Six heaters and their flasks stand on a sheet-metal tray inside a laboratory cabinet. This rail holds up the tray's rear edge. Positions are from the middle of the rail's length.

- It is welded between two upright posts, 20 mm square, with inner faces 938 mm apart.
- The tray lies on its top face. Two M4 screws come down through the tray at 200 mm left and right, 12 mm in front of the posts' rear faces.
- A rear cover lies against the back, in the plane of the posts' rear faces. One M4 screw enters at mid-length, 10 mm below the tray.
- Load: 60 N, spread along the length. Sag under 1 mm, or the tray drains badly.
- Spilt acid may reach it.
- Yearly need: 200.

Sag is the test here. As a simply supported beam of 938 mm under 60 N, a 20 × 20 × 1 mm steel tube sags 0.7 mm and sees about 16 MPa, so it passes with strength to spare. The welded ends will stiffen it further. The same 20 mm as the posts also brings its back flush with theirs, where the cover lies.

I saw it from S235 tube and weld it in before the cabinet is powder-coated, which covers the outside against spills.

A 1 mm wall can't hold an M4 thread, so there are three 6 mm holes for rivet nuts. Two are in the top wall, 2 mm in front of its centre line, and one is in the middle of the rear wall. Each goes through one wall only.

CAD program (CadQuery, mm):

```python
"""Tray rail."""

import cadquery as cq

WIDTH = 980
DEPTH = 520
SKIN = 1
INSIDE_X = WIDTH / 2 - SKIN
REAR_Y = DEPTH - SKIN
TUBE, TUBE_WALL, TUBE_R = 20, 1, 2
REAR_POST_Y = REAR_Y - TUBE / 2
RAIL_L = 2 * (INSIDE_X - TUBE)
RIVET_NUT = {4: (6, 10), 8: (11, 15)}  # hole and length
TRAY_SCREWS = [(-200, 507), (200, 507)]


def holes(plane, d, spots, depth):
    return cq.Workplane(plane).pushPoints(spots).circle(d / 2).extrude(depth)


def tube(length, size, wall=TUBE_WALL, r=TUBE_R):
    inside = size - 2 * wall
    outer = cq.Workplane("XY").box(length, size, size).edges("|X").fillet(r)
    bore = cq.Workplane("XY").box(length, inside, inside).edges("|X").fillet(r - wall)
    return outer.cut(bore)


result = (
    tube(RAIL_L, TUBE)
    .cut(holes("XY", RIVET_NUT[4][0], [(x, y - REAR_POST_Y) for x, y in TRAY_SCREWS], TUBE))
    .cut(holes("XZ", RIVET_NUT[4][0], [(0, 0)], -TUBE))
)
```
